The cable room in a robot's cast base is open below, and this part closes it against dust and oily splashes. Measured upward from the floor, the base's seat is a flat face at 10 mm, inside a round recess of Ø414; the room's mouth is Ø369. Eight M5 tapped holes lie on Ø392, the first at 22.5° and then every 45°. A soft sponge ring, Ø372 to Ø408 and 2 mm thick when squeezed, goes between. M5 cap screws have heads 5 mm high, and nothing may touch the floor. It carries no load but the sponge's pressure, and 300 are needed a year.

Height decides this part. From the 10 mm under the seat, the sponge takes 2 mm and the screw heads 5 mm. A 2 mm sheet leaves the heads 1 mm above the floor; at 3 mm they would touch it.

Soft sponge needs little pressure, so a flat 2 mm disc is stiff enough between screws that stand 150 mm apart. I make it Ø408, as wide as the sponge, which leaves 3 mm all round in the recess.

The eight holes are Ø5.5 on Ø392, with 5.25 mm of sheet outside them. The disc needs no bend, so it is laser-cut in one pass without tooling. Galvanised DX51D comes already protected against damp and needs no paint.

CAD program (build123d, mm):

```python
"""Base cover. z = 0 is its upper face, which lies on the sponge 8 mm above the floor; z points down."""

import math
from functools import cache
from types import SimpleNamespace as Sizes
from build123d import *

SPOT_FACE = 2
PLATE_T = 30
FOOT_H = 8
NECK_R, NECK_TOP = 156, 170
DECK_RELIEF, RELIEF_DEPTH = (46, 72), 7  # the hollow under the carrier is J1's sump
J1_DRAIN_ANGLE = 80  # it drains through the neck
BASE_COVER_D, BASE_COVER_T, BASE_COVER_PCD, BASE_COVER_N = 408, 2, 392, 8  # closes the cable room below
BASE_EARTH_AT, EARTH_SEAT = (0, 108), 38  # under the deck
BASE_CLIP = (156, 0, 96)
DECK_UNDER = 128  # underside of the deck that carries the J1 reducer
BOX_END = 356
BOX_BOTTOM = 22
BOX_TOP = 202
ANCHOR_NEAR, ANCHOR_FAR, ANCHOR_D, ANCHOR_SEAT = 165, 210, 18, 36
FLOOR_DOWELS, FLOOR_DOWEL_D = 400, 12
PANEL_SCREWS = [(-108, -55), (-108, 55), (0, 82), (108, 55), (108, -55), (0, -82)]
RECESS = 4  # a carrier's pilot goes so far into its link
R1 = Sizes(name="hollow cycloidal reducer, size 200C, 34.86 to 1, 1960 N m", ratio=34.86, rated=1960, grams=(25500, 900, 140, 16400, 3600, 1000, 1600),
           flange=347, pilot=280, length=106, front=6, seat=90, gap=6, edge=3, sunk=13, tick=0, case_pcd=316, case_n=12, case_m=12, case_screw=90,
           carrier=250, plate=34, bore=71, sun=80, out_pcd=190, out_n=9, out_m=16, out_screw=60, out_depth=28, dowel=10, dowel_at=0)
CLIP_LEG = (9, 16)
BASE_BUNDLE = 52
PITCH = {3: 0.5, 4: 0.7, 5: 0.8, 6: 1, 8: 1.25, 10: 1.5, 12: 1.75, 16: 2, 20: 2.5}
CLEARANCE = {3: 3.4, 4: 4.5, 5: 5.5, 6: 6.6, 8: 9, 10: 11, 12: 13.5, 16: 17.5}
COUNTERBORE = {4: 8, 5: 10, 6: 11, 8: 15, 10: 18, 12: 20, 16: 26}


def facing(origin, normal, x=(1, 0, 0)):
    return Plane(origin=origin, x_dir=x, z_dir=normal)


def flipped(plane):
    return facing(plane.origin, -plane.z_dir, plane.x_dir)


J1 = facing((0, 0, NECK_TOP - RECESS), (0, 0, -1))
PANEL = facing((BOX_END, 0, (BOX_BOTTOM + BOX_TOP) / 2), (1, 0, 0), (0, 1, 0))
XY = Plane.XY


def polar(r, angle, about=(0, 0)):
    return about[0] + r * math.cos(math.radians(angle)), about[1] + r * math.sin(math.radians(angle))


def ring(pcd, n):
    """n evenly spaced spots, or one at each of the angles n."""
    return [polar(pcd / 2, angle) for angle in (n if isinstance(n, tuple) else (360 * (k + 0.5) / n for k in range(n)))]


def grid(w, h, about=(0, 0)):
    return [(about[0] + u * w / 2, about[1] + v * h / 2) for u, v in ((1, 1), (-1, 1), (-1, -1), (1, -1))]


def tapped(face, spots, m, depth, through=False, pitch=None, spot=0, above=0, drilled=0):
    pitch = pitch or PITCH[m]
    return Sizes(kind="tapped", face=face, spots=spots, m=m, d=round(round((m - pitch) * 20 + 0.01) / 20, 2), depth=depth, pitch=pitch, through=through,
                 drilled=drilled or (depth if through else depth + 2 * pitch), spot=spot, above=above)


def clear(face, spots, m, depth, above=0, spot=None, d=None):
    """above: how high the metal stands over the head's seat; it is spot-faced or counterbored."""
    return Sizes(kind="clear", face=face, spots=spots, m=m, d=d or CLEARANCE[m], depth=depth, drilled=depth, through=True,
                 spot=(spot or COUNTERBORE[m]) if above else 0, above=above)


def reamed(face, spots, d, depth):
    return Sizes(kind="reamed", face=face, spots=spots, d=d, depth=depth, drilled=depth + 1, through=False, spot=0, above=0)


def carrier_holes(plane, r, grip, above):
    """Holes for the screws that hold a link on a carrier whose face is the plane."""
    return clear(plane.offset(grip), ring(r.out_pcd, r.out_n), r.out_m, grip, above)


def carrier_dowel(plane, r):
    return reamed(flipped(plane), [polar(r.out_pcd / 2, -r.dowel_at)], r.dowel, r.dowel + 2)


def holding_holes(plane, spots, thickness):
    """Sunk holes by which a casting is screwed to the mill's plate; afterwards they are tapped and plugged"""
    return grease_hole(plane.offset(-RELIEF_DEPTH), spots, thickness - RELIEF_DEPTH)


def grease_hole(face, spots, depth):
    """For a plug M10 x 1; only the mouth of a long one is tapped."""
    return tapped(face, spots, 10, depth, through=True, pitch=1) if depth <= 30 else tapped(face, spots, 10, 12, pitch=1, drilled=depth)


def clip_hole(d):
    """Where the screw of a clip for a bundle d lies, in the clip's frame."""
    return d / 2 + CLIP_LEG[0], 0


def clip_tap(plane, d):
    return tapped(plane, [clip_hole(d)], 6, 13)


BASE_CLIP_FACE = facing(BASE_CLIP, (0, 0, -1), (0, 1, 0))
BASE_HOLES = dict(
    anchors=clear(XY.offset(PLATE_T - SPOT_FACE), grid(2 * ANCHOR_NEAR, 2 * ANCHOR_FAR) + grid(2 * ANCHOR_FAR, 2 * ANCHOR_NEAR), 16, PLATE_T - SPOT_FACE, SPOT_FACE + 1, ANCHOR_SEAT, ANCHOR_D),
    floor_dowels=reamed(flipped(XY), [(-FLOOR_DOWELS / 2, -FLOOR_DOWELS / 2), (FLOOR_DOWELS / 2, -FLOOR_DOWELS / 2)], FLOOR_DOWEL_D, PLATE_T + 2),
    carrier=carrier_holes(J1, R1, J1.origin.Z - DECK_UNDER - SPOT_FACE, SPOT_FACE + 1),
    dowel=carrier_dowel(J1, R1),
    holding=holding_holes(flipped(J1), ring(sum(DECK_RELIEF), 6), J1.origin.Z - DECK_UNDER),
    drain=grease_hole(facing((*polar(NECK_R - 0.5, J1_DRAIN_ANGLE), J1.origin.Z - RELIEF_DEPTH), (*polar(1, J1_DRAIN_ANGLE), 0), (0, 0, 1)), [(0, 0)], NECK_R - DECK_RELIEF[1] + 1),
    clip=clip_tap(BASE_CLIP_FACE, BASE_BUNDLE),
    cover=tapped(flipped(XY.offset(FOOT_H + SPOT_FACE)), ring(BASE_COVER_PCD, BASE_COVER_N), 5, 12),
    earth=tapped(flipped(XY.offset(DECK_UNDER + SPOT_FACE)), [(BASE_EARTH_AT[0], -BASE_EARTH_AT[1])], 6, 13, spot=EARTH_SEAT, above=SPOT_FACE + 1),
    panel=tapped(PANEL, PANEL_SCREWS, 6, 14))


def base_cover_face():
    with BuildSketch() as plate:
        Circle(BASE_COVER_D / 2)
        with Locations(*BASE_HOLES["cover"].spots):
            Circle(CLEARANCE[5] / 2, mode=Mode.SUBTRACT)
    return plate.sketch


@cache
def make_base_cover():
    with BuildPart() as cover:
        extrude(base_cover_face(), BASE_COVER_T)
    return cover.part


result = make_base_cover()
```
